On each side of a robot's column, a balancing cylinder hangs on a fixed pin and swings through some 25°. The pin is yours.

Start from the column's machined side face. Inward there is a bore of 50 mm, 72 deep, in iron; a cored hole of 44 mm runs on from its floor to the opposite pin's bore, so that the air has room when the pins are pressed in. Outward, the cylinder's roller bearing (50 × 80 × 40) has its middle 43 mm from the face. A cap, held by two M8 screws 28 mm apart, closes the outer end. It must press on the bearing's inner ring, and the screws reach 12.5 mm into the pin.

The cylinder pulls square to the pin, with up to 73 kN in use and 95 kN if its rupture disc opens. The pin stays in the column for good, and the bearing must come off by hand. The place is open to the hall's air. 600 robots, so 1,200 pins a year.

The pull acts 43 mm from the column, so the pin bends most where it enters the iron. There an undercut leaves 49.66 mm of thickness, and the iron grips the pin only behind it, 2.5 mm further in: 73,000 × 45.5 / 12,020 = 276 MPa in use, and about 360 if the disc opens. That calls for 42CrMo4, not plain steel.

It has three steps. The inner 70 mm measures 50.06 and is pressed into the column, just short of the bore's floor. A collar, 60 across and 23 wide, seats on the column's face and sets the bearing's place: 23 + 20 = 43 mm. The outer seat measures 49.959 to 49.975 (f6), and is drawn in the middle of that. A plain 50 would be too thick: the bearing's bore may be up to 0.012 under 50, and would then grip and not come off by hand. On f6 it has at least 0.013 of play, and slides.

This seat is 39.5 long, half a millimetre shorter than the bearing, so the cap presses on the inner ring and not on the pin. Two M8 threads, 18 deep, take its screws.

The pin is turned, both seats are ground, and it is blackened against the air.

Both corners at the collar have an undercut (DIN 509 F1 × 0.2) with a radius of 1 mm, 0.2 mm deep in the seat and 0.1 mm in the collar's face. The inner corner lies just where the pin bends most, under a pull that rises and falls with each stroke, so a crack could start there if it were sharp; nor can a grinding wheel finish a seat right into a sharp corner. Cut into the seat alone, the undercut would foul the column's bore, whose edge is chamfered by only 0.5 mm.

CAD program (CadQuery, mm):

```python
"""Rear pin. It stands on its inner end at z = 0; the column's face is at z = 70, and +z points outward."""

import math
import cadquery as cq

LEAD_IN = 0.5
UNDERCUT = [(0.2, -3.25), (-0.2, -1.75), (-0.2, 0.1), (1.1, 0.1), (2.5, -0.1)]  # DIN 509 F1x0.2, from where seat and face meet: outward, into the face
UNDERCUT_R = 1
TIGHT = 0.06
SLIDE = 0.033  # on the diameter: the middle of f6, so that the bearing comes off by hand
DRILL_POINT = 140
PIN_D = 50
RETAINER_SCREWS = (-42, -14, 14, 42)

COLUMN_R = (PIN_D + TIGHT) / 2
COLLAR_R = 60 / 2
BEARING_R = (PIN_D - SLIDE) / 2
COLLAR_START = 70
COLLAR_END = COLLAR_START + 23
LENGTH = COLLAR_END + 39.5

THREAD_D, THREAD_DEPTH, PITCH = 8, 18, 1.25
CORE_D = 6.8
DRILLED = THREAD_DEPTH + 3 * PITCH


def undercut(seat_r, z, into):
    """The ring cut where a seat meets the face at z; into is the way along z into that face."""
    start, runout, corner, face, end = [(seat_r + u, z + into * v) for u, v in UNDERCUT]
    return (
        cq.Workplane("XZ")
        .moveTo(*start)
        .lineTo(*runout)
        .lineTo(corner[0], corner[1] - into * UNDERCUT_R)
        .tangentArcPoint((corner[0] + UNDERCUT_R, corner[1]), relative=False)
        .lineTo(*face)
        .lineTo(*end)
        .close()
        .revolve(360, (0, 0, 0), (0, 1, 0))
    )


# turned body, with a lead-in on each free edge
pin = (
    cq.Workplane("XZ")
    .polyline([
        (0, 0),
        (COLUMN_R - LEAD_IN, 0),
        (COLUMN_R, LEAD_IN),
        (COLUMN_R, COLLAR_START),
        (COLLAR_R - LEAD_IN, COLLAR_START),
        (COLLAR_R, COLLAR_START + LEAD_IN),
        (COLLAR_R, COLLAR_END - LEAD_IN),
        (COLLAR_R - LEAD_IN, COLLAR_END),
        (BEARING_R, COLLAR_END),
        (BEARING_R, LENGTH - LEAD_IN),
        (BEARING_R - LEAD_IN, LENGTH),
        (0, LENGTH),
    ])
    .close()
    .revolve(360, (0, 0, 0), (0, 1, 0))
    .cut(undercut(COLUMN_R, COLLAR_START, 1))
    .cut(undercut(BEARING_R, COLLAR_END, -1))
)

# retainer threads
point = CORE_D / 2 / math.tan(math.radians(DRILL_POINT / 2))
thread = (
    cq.Workplane("XZ")
    .polyline([
        (0, 0),
        (THREAD_D / 2, 0),
        (THREAD_D / 2, -THREAD_DEPTH),
        (CORE_D / 2, -THREAD_DEPTH),
        (CORE_D / 2, -DRILLED),
        (0, -DRILLED - point),
    ])
    .close()
    .revolve(360, (0, 0, 0), (0, 1, 0))
)
for x in RETAINER_SCREWS[1:3]:
    pin = pin.cut(thread.translate((x, 0, LENGTH)))

result = pin
```
